On top of a training robot's wrist, two air lines change from the arm's 3 mm hoses, which arrive from the front, to the tool's 4 mm hoses, which leave to the rear. The part that joins them stands on a 4 mm steel strap with two M3 threads 25 mm apart across the arm, and takes four push-in fittings with M5 threads 4 mm long and bodies 9.5 mm in diameter. One line carries 6 bar and the other vacuum, students pull at the hoses, and 1,500 are made a year.

Each line needs one straight passage with a fitting at either end. I drill and tap M5 right through the 14 mm length. Two 4 mm threads then leave 6 mm of open passage between them, and there are no cross holes to plug.

The passages lie 11 mm apart, so the 9.5 mm fittings clear each other by 1.5 mm. They lie 5.5 mm above the strap, which the fittings clear by 0.75 mm. The M3 screws pass down outside them, 25 mm apart, with 2.8 mm of metal between screw hole and air thread.

The block is 34 mm wide and 16 mm high. It is milled from 6061-T6, which cuts clean small threads, and painted black.

The part in CadQuery (millimetres):

```python
"""Port block."""

import cadquery as cq

CLEARANCE = {3: 3.4, 4: 4.5, 5: 5.5}
PORT_BLOCK = (14, 34, 16)
PORT_HEIGHT = 5.5
PORT_PITCH = 11
PORT_SCREWS = 25


def make_port_block():
    length, width, height = PORT_BLOCK
    return (
        cq.Workplane("XY")
        .box(length, width, height, centered=(True, True, False))
        # screws
        .copyWorkplane(cq.Workplane("XY", origin=(0, 0, height)))
        .pushPoints([(0, side * PORT_SCREWS / 2) for side in (1, -1)])
        .hole(CLEARANCE[3])
        # air ports
        .copyWorkplane(cq.Workplane("YZ", origin=(length / 2, 0, 0)))
        .pushPoints([(side * PORT_PITCH / 2, PORT_HEIGHT) for side in (1, -1)])
        .hole(5)
    )


result = make_port_block()
```
